Close a robot vacuum's gear case and support its shafts' far ends. Datum: wheel axle x = y = 0; motor seat z = 0; motor axis (7, 55); mm.

- Case wall: R20.5 round the axle, R14.5 round the motor, tangents between; flat 11.35 from the motor axis, facing 130°. Its 1.1 rim ends at z −9.5, the seat inside at −8.
- Screw bosses, for 2.2 × 8 tapping screws with Ø4.2 heads: (17.9, 56), (−6.7, 44.7), (17.4, 27.5), (−15.6, −6.6), (13.5, −10.2).
- Locating hole (17.6, 36) and slot (−2.1, −16.8), both 2.2 wide, with crush ribs that grip 2 mm pegs.
- 2 mm gear pins, ending at −18.8: (9.85, 44.38), (3.31, 32.22), (2.12, 16.67); spacing scatters ±0.13. Gears end at −13.5, −16.8, −16.8.
- Axle bush: Ø6 × 4, from −16.7.
- Sensor board: 17 × 1, inner face 6.15 from the motor axis, ending at −17.6. Its 9.25 × 3.2 connector faces outward at z −11.3.

Shaft loads reach 40 N. Dusty, damp; 200,000 yearly.

The shafts need exact places and the case needs a closed back, so one ABS injection moulding does both. A lip fits inside the arm's rim with 0.15 mm of play and makes a stepped path for dust. Two 2 mm pegs locate the cover, and five screws sit in wells over 1.8 mm of floor.

The pin spacings scatter by 0.13 mm. Only the middle pin therefore gets a round 2.03 mm socket. The outer two get slots 0.4 mm longer than wide that point at it, so they forgive spacing but still hold the pins sideways.

The bush sits in a 6.04 mm bore, whose six crush ribs centre it and take up the 0.04 mm of play. A closed cap behind it reaches z −22.4. Two slotted blocks grip the board's far corners. The connector's window is open at the joint, so the mould needs no side slide. The back is 2 mm thick, and the walls have 1° of draft.

The model, in FreeCAD:

```python
"""Gear cover."""

import math
import FreeCAD as App
import Part
from FreeCAD import Vector


def polar(radius, angle, centre=(0, 0)):
    return centre[0] + radius * math.cos(math.radians(angle)), centre[1] + radius * math.sin(math.radians(angle))


def bearing(start, end):
    return math.degrees(math.atan2(end[1] - start[1], end[0] - start[0]))


def slope(angle):
    return math.tan(math.radians(angle))


AXLE = (0, 0)
MOTOR = (7, 55)
DRAFT = 0.6
CASE_DRAFT = 1
LEAD_IN = 0.3
ROOT_R = 0.5  # where a moulded wall meets its floor
SEAT_PLAY = 0.04  # on the diameter, of the bore that carries the axle's bush
CRUSH_RIBS, CRUSH_BITE = 6, 0.05  # sharp V ribs take up that play; only their tips flatten, and leave under 8 MPa in the boss
FLOOR = 2
CASE_AXLE_R, CASE_MOTOR_R = 20.5, 14.5
CASE_WALL = 2.3
JOINT, CASE_BACK = -8, -20  # where the cover seats, and its outer face
RIM_T, RIM_H, LIP_PLAY = 1.1, 1.5, 0.15  # stepped joint
COVER_T, COVER_EDGE, COVER_INSET = 2, 2, 0.1
SCREW_INSET = 3.6
COVER_SCREWS = [polar(CASE_MOTOR_R - SCREW_INSET, 5, MOTOR), (-6.7, 44.7), (17.4, 27.5), *(polar(CASE_AXLE_R - SCREW_INSET, a) for a in (203, 323))]
SCREW_CLEAR_D = 2.5
WELL_D, WELL_WALL, WELL_FLOOR = 4.6, 1, 1.8
PIN_L = 18
PIN_FOOT = -0.8
PIN_END_PLAY = 0.4
PIN_SOCKET_D = 2.03
PIN_BOSS_D = 4.6
PIN_FLOAT = 0.4  # the outer pins' sockets are slots, so much longer than wide, that point at the middle pin; their flanks bear the tooth loads
DOWELS = [(17.6, 36), polar(CASE_AXLE_R - SCREW_INSET, 263)]  # pegs that locate the cover: the first in a hole, the second in a slot, both between crush ribs
DOWEL_D = 2
DOWEL_L = 3
DOWEL_BOSS_D, DOWEL_CORE_D = 4.6, 2.4
GEARS_FROM, GEARS_TO, END_PLAY = -4, -17, 0.2  # between the pin bosses
CAP_D, CAP_END = 10, -22.4  # round the tail bush
# Each gear's module and teeth
MOTOR_PINION, WHEEL_1 = (0.5, 12), (0.5, 32)
PINION_1, WHEEL_2 = (0.6, 14), (0.6, 32)
PINION_2, WHEEL_3 = (0.6, 14), (0.6, 38)
PINION_3, OUTPUT_WHEEL = (0.7, 12), (0.7, 36)
STAGES = [(MOTOR_PINION, WHEEL_1), (PINION_1, WHEEL_2), (PINION_2, WHEEL_3), (PINION_3, OUTPUT_WHEEL)]
CENTRES = [pinion[0] * (pinion[1] + wheel[1]) / 2 for pinion, wheel in STAGES]
WHEEL_1_W = 4
WHEEL_W = 4.7
GEAR_1_L = WHEEL_W + 0.6 + WHEEL_1_W  # its wheel just clears the second gear's, so the first mesh lies close to the motor's bearing
GEAR_1_END = GEARS_FROM - END_PLAY - GEAR_1_L
GEAR_1_ANGLE = -75  # seen from the motor
ARM_ANGLE = bearing(AXLE, MOTOR)
GEAR_1 = polar(CENTRES[0], GEAR_1_ANGLE, MOTOR)
GEAR_3 = polar(CENTRES[3], ARM_ANGLE)
SPAN = math.dist(GEAR_1, GEAR_3)
GEAR_2 = polar(CENTRES[2], bearing(GEAR_3, GEAR_1) + math.degrees(math.acos((SPAN**2 + CENTRES[2] ** 2 - CENTRES[1] ** 2) / (2 * SPAN * CENTRES[2]))), GEAR_3)
GEAR_PINS = [GEAR_1, GEAR_2, GEAR_3]
TAIL_BUSH = (3, 6, 4)
TAIL_BUSH_Z = -20.7
MAGNET_D = 7.5
SENSOR_ANGLE, BOARD_R = 130, MAGNET_D / 2 + 2.4  # where the board's inner face stands, seen from the motor
BOARD_W = 17
BOARD_H = 15.6
BOARD_T = 1
SLOT_PLAY, SLOT_GRIP, SLOT_CHEEK = 0.15, 1.2, 1.2
COVER_SLOT = (-14, -FLOOR - BOARD_H - 0.1)
HEADER_W = 9.25
HEADER_T = 3.2
HEADER_H = 4.2
PORT_R = BOARD_R + BOARD_T + HEADER_H  # a flat on the case, flush with the header's mouth: the loom plugs in from outside
PORT_CORNER, WINDOW_PLAY = 4, 0.2
HEADER_Z = JOINT - RIM_H - WINDOW_PLAY - HEADER_T / 2
WINDOW_W, WINDOW_END = HEADER_W + 2 * WINDOW_PLAY, HEADER_Z - HEADER_T / 2 - WINDOW_PLAY

# The angles that the case's straight sides face
SIDE = 90 - math.degrees(math.asin((CASE_AXLE_R - CASE_MOTOR_R) / math.dist(AXLE, MOTOR)))
RIGHT, LEFT = ARM_ANGLE - SIDE, ARM_ANGLE + SIDE


def about_motor():
    """A placement on the motor's axis, its x turned to the sensor."""
    return App.Placement(Vector(*MOTOR, 0), App.Rotation(Vector(0, 0, 1), SENSOR_ANGLE))


def outline(rounds, inset=0):
    """A wire that runs anticlockwise along arcs (centre, radius) and their common tangents; an arc of negative radius bends inward."""
    following = rounds[1:] + rounds[:1]
    turns = [bearing(a, b) - math.degrees(math.acos(round((r - s) / math.dist(a, b), 12))) for (a, r), (b, s) in zip(rounds, following)]
    edges = []
    for i, (centre, r) in enumerate(rounds):
        start, end = turns[i - 1], turns[i]
        sweep = (end - start) % 360 if r > 0 else -((start - end) % 360)
        points = [Vector(*polar(r - inset, start + part * sweep, centre), 0) for part in (0, 0.5, 1)]
        edges.append(Part.Arc(*points).toShape())
        next_centre, next_r = following[i]
        next_point = Vector(*polar(next_r - inset, end, next_centre), 0)
        if points[2].distanceToPoint(next_point) > 1e-6:
            edges.append(Part.LineSegment(points[2], next_point).toShape())
    return Part.Wire(edges)


def rectangle(x, y, inset=0):
    """A rectangle between two values of x and two of y."""
    x0, x1, y0, y1 = x[0] + inset, x[1] - inset, y[0] + inset, y[1] - inset
    return Part.makePolygon([Vector(x0, y0, 0), Vector(x1, y0, 0), Vector(x1, y1, 0), Vector(x0, y1, 0), Vector(x0, y0, 0)])


def drafted(profile, start, end, angle=DRAFT, end_r=0):
    """The profile, a function of its inset, drawn from level start up or down to level end; it narrows by the draft, and its far edge may be rounded."""
    near = profile(0).translated(Vector(0, 0, start))
    far = profile(abs(end - start) * slope(angle)).translated(Vector(0, 0, end))
    prism = Part.makeLoft([near, far], True, True)
    if end_r:
        prism = prism.makeFillet(end_r, [e for e in prism.Edges if abs(e.CenterOfMass.z - end) < 1e-4])
    return prism


def drafted_round(spot, radius, start, end, angle=DRAFT):
    """A round stud or core that narrows upward by the draft."""
    return Part.makeCone(radius, radius - (end - start) * slope(angle), end - start, Vector(*spot, start))


def case_rounds(inset=0):
    """The round ends of the case at the motor and the axle, with the corners of the flat between them."""
    across, out = CASE_MOTOR_R - PORT_CORNER, PORT_R - PORT_CORNER
    turn = math.radians(LEFT - SENSOR_ANGLE)
    corner_1 = polar(across, SENSOR_ANGLE - math.degrees(math.acos(out / across)), MOTOR)
    corner_2 = polar((across - out * math.cos(turn)) / math.sin(turn), SENSOR_ANGLE + 90, polar(out, SENSOR_ANGLE, MOTOR))
    return [(MOTOR, CASE_MOTOR_R - inset), (corner_1, PORT_CORNER - inset), (corner_2, PORT_CORNER - inset), (AXLE, CASE_AXLE_R - inset)]


def case_outline(inset=0):
    """The gear case's plan: a round end at the axle and one at the motor, joined by tangents, with a flat for the sensor's header."""
    return outline(case_rounds(), inset)


def blended_boss(spot, diameter, before, after):
    """A boss and its two blends into the wall, which is a round end (centre, radius) or a straight side, given by the angle it faces."""
    reach = diameter / 2 + 2 * ROOT_R
    blends = []
    for way, wall in ((-1, before), (1, after)):
        if isinstance(wall, tuple):
            centre, wall_r = wall
            away = math.dist(centre, spot)
            facing = bearing(centre, spot)
            gap = ((wall_r - 2 * ROOT_R) ** 2 - away**2 - reach**2) / (2 * away)
        else:
            facing = wall
            gap = CASE_AXLE_R - CASE_WALL - 2 * ROOT_R - spot[0] * math.cos(math.radians(wall)) - spot[1] * math.sin(math.radians(wall))
        blends.append((polar(reach, facing + way * math.degrees(math.acos(gap / reach)), spot), 2 * ROOT_R))
    return [blends[0], (spot, -diameter / 2), blends[1]]


def gear_room(boss_d, inset=0):
    """The room inside the case, less the bosses of screws and pegs, each of which blends into the wall."""
    motor_end, corner_1, corner_2, axle_end = case_rounds(CASE_WALL)
    rounds = [
        motor_end, corner_1, corner_2,
        *blended_boss(COVER_SCREWS[1], boss_d, LEFT, LEFT),
        axle_end,
        *blended_boss(COVER_SCREWS[3], boss_d, axle_end, axle_end),
        axle_end,
        *blended_boss(DOWELS[1], DOWEL_BOSS_D, axle_end, axle_end),
        axle_end,
        *blended_boss(COVER_SCREWS[4], boss_d, axle_end, axle_end),
        axle_end,
        *blended_boss(COVER_SCREWS[2], boss_d, RIGHT, RIGHT),
        *blended_boss(DOWELS[0], DOWEL_BOSS_D, RIGHT, RIGHT),
        *blended_boss(COVER_SCREWS[0], boss_d, RIGHT, motor_end),
    ]
    return outline(rounds, inset)


def bore_with_lead_in(diameter, mouth, end):
    """The room of a bore down along z, chamfered at its mouth."""
    r = diameter / 2
    bore = Part.makeCylinder(r, mouth - LEAD_IN - end, Vector(0, 0, end))
    return bore.fuse(Part.makeCone(r, r + LEAD_IN, LEAD_IN, Vector(0, 0, mouth - LEAD_IN)))


def slot_with_lead_in(width, length, angle, mouth, end):
    """The room of a slot down along z, its length turned to that angle, chamfered at its mouth."""
    rounds = [(polar((length - width) / 2, angle + turn), width / 2) for turn in (0, 180)]
    slot = drafted(lambda inset: outline(rounds, inset), mouth - LEAD_IN, end, 0)
    return slot.fuse(drafted(lambda inset: outline(rounds, inset - LEAD_IN), mouth, mouth - LEAD_IN, 45))


def crush_rib(mouth, end):
    """A V rib along z that bites into a face at x = 0 from a wall on its +x side, and rises out of that wall on a ramp."""
    way, deep = math.copysign(1, end - mouth), 0.4
    sections = []
    for z, tip in ((mouth + way * LEAD_IN, deep / 2), (mouth + 3 * way * LEAD_IN, -CRUSH_BITE), (end, -CRUSH_BITE)):
        sections.append(Part.makePolygon([Vector(tip, 0, z), Vector(tip + deep, -deep, z), Vector(tip + deep, deep, z), Vector(tip, 0, z)]))
    return Part.makeLoft(sections, True, True)


def ribbed_seat(diameter, mouth, end, play=SEAT_PLAY):
    """The room for a bush, boss or peg of that diameter: the bore carries it, and crush ribs centre and hold it."""
    rib = crush_rib(mouth, end).translated(Vector(diameter / 2, 0, 0))
    ribs = [rib.rotated(Vector(0, 0, 0), Vector(0, 0, 1), ARM_ANGLE + 30 + i * 360 / CRUSH_RIBS) for i in range(CRUSH_RIBS)]
    return bore_with_lead_in(diameter + play, mouth, end).cut(ribs)


def board_holders(root, mouth, end):
    """Two slotted blocks that stand on level root and take the sensor board's edges, between crush ribs."""
    middle = BOARD_R + BOARD_T / 2
    width, length = BOARD_T + 2 * SLOT_PLAY, BOARD_W + 2 * SLOT_PLAY
    block_x = (middle - width / 2 - SLOT_CHEEK, PORT_R - 0.75 * CASE_WALL)  # ends within the case's wall
    near, far = BOARD_W / 2 - SLOT_GRIP, length / 2 + SLOT_CHEEK
    blocks = [drafted(lambda inset: rectangle(block_x, y, inset), root, mouth) for y in ((-far, -near), (near, far))]

    def slot(inset):
        return rectangle((middle - width / 2, middle + width / 2), (-length / 2, length / 2), inset)

    room = drafted(slot, mouth, end)
    funnel = drafted(lambda inset: slot(inset - LEAD_IN), mouth, mouth + math.copysign(2 * LEAD_IN, end - mouth), 30)
    rib = crush_rib(mouth, end).translated(Vector(BOARD_T / 2, 0, 0))
    holders = []
    for block, y in zip(blocks, (-(BOARD_W - SLOT_GRIP) / 2, (BOARD_W - SLOT_GRIP) / 2)):
        ribs = [rib.rotated(Vector(0, 0, 0), Vector(0, 0, 1), turn).translated(Vector(middle, y, 0)) for turn in (0, 180)]
        holder = block.cut(room).cut(funnel).fuse(ribs).removeSplitter()
        holders.append(holder.transformed(about_motor().toMatrix()))
    return holders


ceiling, edge = CASE_BACK + COVER_T, JOINT - RIM_H - LIP_PLAY

# Shell and lip
cover = drafted(lambda inset: case_outline(COVER_INSET + inset), edge, CASE_BACK, CASE_DRAFT, COVER_EDGE)
lip = Part.Face(case_outline(RIM_T + LIP_PLAY)).extrude(Vector(0, 0, JOINT - edge)).translated(Vector(0, 0, edge))
cover = cover.fuse(lip).removeSplitter()
cover = cover.cut(drafted(lambda inset: gear_room(WELL_D + 2 * WELL_WALL, inset), JOINT, ceiling, CASE_DRAFT, ROOT_R))

# Screw wells
for spot in COVER_SCREWS:
    cover = cover.cut(drafted_round(spot, WELL_D / 2 + 0.1, CASE_BACK, JOINT - WELL_FLOOR, CASE_DRAFT))
    cover = cover.cut(Part.makeCylinder(SCREW_CLEAR_D / 2, WELL_FLOOR, Vector(*spot, JOINT - WELL_FLOOR)))

# Locating pegs, their bosses cored from outside
for spot in DOWELS:
    peg = Part.makeCylinder(DOWEL_D / 2, DOWEL_L, Vector(*spot, JOINT))
    peg = peg.makeChamfer(LEAD_IN, [e for e in peg.Edges if abs(e.CenterOfMass.z - JOINT - DOWEL_L) < 1e-4])
    cover = cover.fuse(peg).removeSplitter()
    cover = cover.cut(drafted_round(spot, DOWEL_CORE_D / 2 + 0.1, CASE_BACK, JOINT - WELL_FLOOR))

# Sockets of the gear pins, a hole between two slots, and the closed cap of the tail bush
socket_end = PIN_FOOT - PIN_L - PIN_END_PLAY
for pin, face in zip(GEAR_PINS, (GEAR_1_END - END_PLAY, GEARS_TO, GEARS_TO)):
    cover = cover.fuse(drafted_round(pin, PIN_BOSS_D / 2, ceiling, face, CASE_DRAFT)).removeSplitter()
    if pin == GEAR_2:
        socket = bore_with_lead_in(PIN_SOCKET_D, face, socket_end)
    else:
        socket = slot_with_lead_in(PIN_SOCKET_D, PIN_SOCKET_D + PIN_FLOAT, bearing(pin, GEAR_2), face, socket_end)
    cover = cover.cut(socket.translated(Vector(*pin, 0)))
cover = cover.fuse(drafted_round(AXLE, CAP_D / 2 - 0.5, ceiling, GEARS_TO, CASE_DRAFT))
cap = Part.makeCone(CAP_D / 2 - 0.2, CAP_D / 2, CASE_BACK - CAP_END, Vector(0, 0, CAP_END))
cap = cap.makeFillet(1, [e for e in cap.Edges if abs(e.CenterOfMass.z - CAP_END) < 1e-4])
cover = cover.fuse(cap).removeSplitter()
cover = cover.cut(ribbed_seat(TAIL_BUSH[1], GEARS_TO, TAIL_BUSH_Z))
cover = cover.cut(Part.makeCylinder(TAIL_BUSH[0] / 2 + 0.5, 0.3, Vector(0, 0, TAIL_BUSH_Z - 0.3)))

# Slots for the sensor board's far corners, and the window that its header fills
cover = cover.fuse(board_holders(ceiling, *COVER_SLOT)).removeSplitter()
window_x = (PORT_R - 1 - CASE_WALL, PORT_R - 1 + CASE_WALL)
window = drafted(lambda inset: rectangle(window_x, (-WINDOW_W / 2, WINDOW_W / 2), inset), JOINT, WINDOW_END)
cover = cover.cut(window.transformed(about_motor().toMatrix()))

result = cover.removeSplitter()
Part.show(result)
```
